In a manipulator's wrist, a small strain-wave gear turns the hand. This housing joins the gear's fixed ring to the output bearing that carries the hand. Two are needed a year.

Distances run along the hand from the ring's rear face.
- Fixed ring: 60 mm diameter, 0 to 12. The wrist block's seat already holds it from 0 to 3.
- Flexible cup inside: 45 mm diameter, deforming as it turns.
- Output bearing: 68 mm diameter, face at 32, with a 48.98 mm spigot reaching back 4 mm.
- Eight M3 screws run from block to bearing on a 54 mm circle, at 60, 90, 120, 150, 210, 240, 270 and 300°. A 2 mm lead passes at 180°.
- Load: 65 N m of bending, 55 N m of torque.
- A cable loop winds round the outside, so there must be no edges to catch it.

Bearing and gear ring have to be coaxial, which suits a ring turned from 6061 bar and then drilled on the mill.

The rear bore, 60 mm, takes the gear ring up to a ledge at 12. The housing itself starts at 3.3, leaving 0.3 mm to the block. The long screws therefore clamp bearing, housing, gear ring and block in one stack, and no second contact takes away their grip. The screws are unevenly spread; about their common centre, bending from the worst side, askew to the pattern, puts 65 × √((0.0194 / 0.00155)² + (0.0234 / 0.00401)²) = 900 N on the worst one.

The front bore is 49 mm. It centres the bearing's spigot and leaves 2 mm round the flexible cup. The screw holes come within 0.8 mm of this bore.

Outside, 68 mm matches the bearing, so the cable loop meets a plain cylinder with broken edges.

The model, in OpenSCAD:

```openscad
// Twist housing.

$fn = 180;

// strain wave gear set, size 17
d = 60;
width = 12;
length = 32;
cup = 45;
race_d = 68;
bolt_count = 12;
bolt_circle = 54;
bolt_clear = 3.4;  // M3

SPLINE_SEAT = 3;
THROAT = 4;
LEAD_HOLE = 3.4;

rear = 0.3 + SPLINE_SEAT;
edge = 0.3;  // lead-in chamfer on square outside corners
eps = 0.01;

function polar(r, angle) = [r * cos(angle), r * sin(angle)];

// The centres of the bolt circle about Z.
function ring() = [for (k = [0 : bolt_count - 1]) polar(bolt_circle / 2, 360 * k / bolt_count)];

// Where the set's long screws stand; size 17 leaves free the three holes at the top of the wrist block, and the one that takes the lead.
function stack_spots() = [for (p = ring()) if (-25 < p[0] && p[0] < 15) p];

module half_section() {
    seat = d / 2;
    outside = race_d / 2;
    throat = (cup + THROAT) / 2;
    polygon([
        [seat, rear + edge], [seat + edge, rear],
        [outside - edge, rear], [outside, rear + edge],
        [outside, length - edge], [outside - edge, length],
        [throat + edge, length], [throat, length - edge],
        [throat, width + edge], [throat + edge, width],
        [seat, width]
    ]);
}

module drill(spots, d, z0, z1) {
    for (p = spots)
        translate([p[0], p[1], z0 - eps])
            cylinder(d = d, h = z1 - z0 + 2 * eps);
}

// Holes for the long screws of the strain wave set, and for the potentiometer's lead.
module stack_holes(z0, z1) {
    drill(stack_spots(), bolt_clear, z0, z1);
    drill([[-bolt_circle / 2, 0]], LEAD_HOLE, z0, z1);
}

module housing() {
    difference() {
        rotate_extrude() half_section();
        stack_holes(width, length);
    }
}

housing();
```
